Two upright steel pressure vessels stand side by side on the sheet-steel deck of a wheeled compressor. Each needs a foot that joins its domed lower end to the deck.

Measured from the vessel's axis:

- The dome has a crown radius of 110.4 mm. Its lowest point must stay off the deck.
- Two M6 bolts go into nuts in the deck, 72 mm to either side, on one line.
- Along that line 84 mm are free each way.

Load: the vessel weighs up to 5 kg, with its centre 190 mm above the deck. Allow for jolts of 2 g in any direction when the machine is rolled over sills. Don't count on the pipes for support.

Two per machine, 4,000 a year.

A flat plate is enough here, because the dome can sit in a hole. In a 48 mm hole it sinks 2.64 mm, and the plate is 3.04 mm thick, so the dome stays 0.4 mm off the deck. The edge of the hole centres the vessel and gives a full circle to weld. S235 sheet cut by laser needs no tool of its own at 4,000 a year, and it welds to the dome.

The worst jolt is across the line of bolts. It tips the vessel over the foot's long edge, 35 mm from the axis: 5 × 2 × 9.81 × 190 / 35 = 533 N, or 266 N a bolt. At the edge of the hole, 48 mm from the bolt, the plate is 70 mm wide and bends with 266 × 48 / 108 = 118 MPa, half of yield. Nearer the bolts the bending falls, so the ears taper to 28 mm. They end 82 mm from the axis, inside the free 84.

The part in CadQuery (millimetres):

```python
"""Vessel foot."""

import cadquery as cq

BASE_T = 3.04
VESSEL_SEAT = 48
VESSEL_BOLTS = 144

CLEAR = {3: 3.4, 4: 4.8, 5: 5.5, 6: 7, 8: 9}

tip = VESSEL_BOLTS / 2 + 10
ear = [(32, -35), (tip, -14), (tip, 14), (32, 35)]

foot = (
    cq.Workplane("XY")
    .polyline([(side * x, side * y) for side in (1, -1) for x, y in ear])
    .close()
    .extrude(BASE_T)
)
foot = foot.edges("|Z").edges("not (<X or >X)").fillet(20)
foot = foot.edges("|Z").edges("<X or >X").fillet(8)
foot = (
    foot.faces(">Z")
    .workplane(origin=(0, 0, 0))
    .hole(VESSEL_SEAT)
    .pushPoints([(side * VESSEL_BOLTS / 2, 0) for side in (-1, 1)])
    .hole(CLEAR[6])
)

result = foot
```
